Fingers tighten the ball joint of a practice-head stand with this knob, up to 2 N m. It drives a bought M6 x 25 screw with a hexagon head, 10 mm across flats and 4 mm high, and the two must never work loose from each other.

Take the screw's tip as datum. When locked, the tip presses on a part inside the joint, and the housing's outer face is 11.7 mm back from it. The knob must not touch the housing, even after some wear. Nothing else stands within 24 mm of the screw's axis. Hands may be wet or slippery with conditioner. We'll need 50,000 a year, in black.

Slippery hands need flats to push on, so the knob has two wings, 39 mm from tip to tip. At 2 N m each finger pushes with 2/0.039 = 51 N. The wings are 4.6 mm thick at the bottom and see about 20 MPa where they join the hub, which PA6-GF30 takes well.

The plastic is moulded over the screw's head, so the hexagon carries the torque and there is no joint to loosen. The head is buried with its underside 10 mm from the knob's inner face. That leaves about 4 mm of plastic above it, and over 1 mm round its corners inside a 14.5 mm hub.

The inner face then stands 15 mm from the tip, 3.3 mm clear of the housing, which is the allowance for wear. The wings start 6.5 mm further out, so fingertips have room behind them. The mould parts under the wings, whose sides have 2 degrees of draft and rounded tops.

CAD program (FreeCAD, mm):

```python
"""Wing knob. Its inner face lies at z = 0, the screw's tip at z = -15, and +z points away from the housing."""

import math

import FreeCAD as App
import Part
from FreeCAD import Vector

M6 = dict(d=6, pitch=1, flats=10, head=4, nut=5.2)
WING_SPAN, WING_T, WING_H, WING_ROOT, WING_CROWN, WING_HUB_D = 39, 4.6, 18, 6.5, 42, 14.5
WING_STUD, WING_SUNK = 25, 10


def make_bolt(size, length):
    corners = size["flats"] / math.cos(math.pi / 6)
    points = [
        Vector(corners / 2 * math.cos(i * math.pi / 3), corners / 2 * math.sin(i * math.pi / 3), 0)
        for i in range(6)
    ]
    hexagon = Part.Face(Part.makePolygon(points + [points[0]]))
    head = hexagon.extrude(Vector(0, 0, size["head"]))
    shank = Part.makeCylinder(size["d"] / 2, length, Vector(0, 0, -length))
    return head.fuse(shank)


def rounded_rect(length, width, radius, z):
    x, y = length / 2 - radius, width / 2 - radius
    centres = [(x, y), (-x, y), (-x, -y), (x, -y)]
    arcs = [
        Part.makeCircle(radius, Vector(cx, cy, z), Vector(0, 0, 1), 90 * i, 90 * (i + 1))
        for i, (cx, cy) in enumerate(centres)
    ]
    edges = []
    for i, arc in enumerate(arcs):
        following = arcs[(i + 1) % 4]
        edges += [arc, Part.makeLine(arc.Vertexes[-1].Point, following.Vertexes[0].Point)]
    return Part.Wire(edges)


inset = (WING_H - WING_ROOT) * math.tan(math.radians(2))
outline = rounded_rect(WING_SPAN, WING_T, 1.7, WING_ROOT)
top_outline = rounded_rect(WING_SPAN - 2 * inset, WING_T - 2 * inset, 1.7 - inset, WING_H)
crown = Part.makeCylinder(
    WING_CROWN, 2 * WING_T, Vector(0, -WING_T, WING_H - 0.5 - WING_CROWN), Vector(0, 1, 0)
)
wings = Part.makeLoft([outline, top_outline], True, True).common(crown)
top_face = max(wings.Faces, key=lambda f: f.CenterOfMass.z)
wings = wings.makeFillet(1.2, top_face.Edges)

profile = Part.makePolygon([
    Vector(0, 0, 0),
    Vector(WING_HUB_D / 2 - 0.8, 0, 0),
    Vector(WING_HUB_D / 2, 0, WING_ROOT),
    Vector(WING_HUB_D / 2 - 0.2, 0, WING_H),
    Vector(0, 0, WING_H),
    Vector(0, 0, 0),
])
hub = Part.Face(profile).revolve(Vector(0, 0, 0), Vector(0, 0, 1), 360)
top_edge = max(hub.Edges, key=lambda e: e.CenterOfMass.z)
hub = hub.makeFillet(3, [top_edge])

bolt = make_bolt(M6, WING_STUD).translated(Vector(0, 0, WING_SUNK))
knob = wings.fuse(hub).cut(bolt).removeSplitter()

result = knob
Part.show(result)
```
